Robot links are joined by a ring of twelve countersunk M4 screws, set radially in a groove round the seam. The groove needs a cover that keeps dirt out of the heads and leaves a smooth surface beside people's hands.
- Groove: Ø109.4 at the bottom, 9 mm wide, with a Ø114 land next to it.
- The cover should end flush with the land.
- At three of the five seams the groove has no wall on one side, and a housing turns past there with 0.3 mm of clearance, so the cover may not creep sideways or bulge.
- It must come off by hand for service, go back on over the land, and need no screws or glue.
- Splashes, machine oil, 0 to 40 °C.
- Five per arm, 1,500 a year.

An elastic ring holds itself in the groove and peels off without tools. NBR stands the oil. It is compression moulded as a closed ring, because a strip with a joint would open just where it is stretched.

The bore is 107 mm, 2% under the groove's 109.4, so the ring grips all round. To pass the Ø114 land it stretches 6.5%, which is easy by hand. It is 9 mm wide. Where the groove is open toward a turning housing, only this grip keeps the ring from creeping across the 0.3 mm gap, so that has to be tested. Its outer edges have 0.3 mm chamfers.

The outside is given as it sits, 114 mm, flush with the land. Rubber keeps its volume, so the ring thins and grows when stretched, and it has to be about 111.7 mm outside as moulded to end there. The mould is cut larger than the ring, at the bore too, by the rubber's shrinkage, usually 1.5 to 2%.

CAD program (CadQuery, mm):

```python
"""Large band."""

import math
import cadquery as cq

EDGE = 0.3  # chamfers
seam_d = 114
band_w = 9
# strain wave gear with crossed roller bearing
gear_d = 110
groove_d = gear_d - 0.6

bore = math.floor(0.98 * groove_d * 2) / 2  # the bore as moulded, 2% under its seat; the outside as it sits

result = (
    cq.Workplane("XY")
    .circle(seam_d / 2)
    .extrude(band_w)
    .edges("%CIRCLE")
    .chamfer(EDGE)
    .faces(">Z")
    .workplane()
    .hole(bore)
)
```
